Staff must identify a plugged-in server drive by its serial number, read from the front. Please design the blank label that carries the print.

It goes on a black-coated aluminium end wall. The free flat strip is 43 mm long and 4 mm high, with light windows below it and the wall's upper edge above. The wall stands 0.4 mm behind the end faces that a carrier screws against, so the label must stay within that depth. Cooling air at 35 °C blows on it, and the case may reach 70 °C. It carries no load, but fingers will brush it. We need 200,000 a year, applied without hand trimming.

The strip on the wall sets the size. A label 39.4 × 3 mm leaves 0.5 above and below and 1.8 at each end when centred, so it can go on slightly askew without covering a window or lapping over the edge.

I use white self-adhesive polyester (PET), which stands 70 °C and gives dark print good contrast. At 0.1 mm thick it stays 0.3 behind the carrier's faces.

The corners have a radius of 0.7, because a sharp corner is where a brushing finger starts to lift the film. A steel-rule die cuts the plain outline in one stroke, so nothing is left to trim.

CAD program (CadQuery, mm):

```python
"""Serial label, drawn lying flat: x runs along the wall, y up it, and the adhesive face is at z = 0."""

import cadquery as cq

SERIAL_LABEL = (39.4, 3, 0.1)
LABEL_R = 0.7
size = SERIAL_LABEL
radius = LABEL_R

result = cq.Workplane("XY").box(*size, centered=(True, True, False)).edges("|Z").fillet(radius)
```
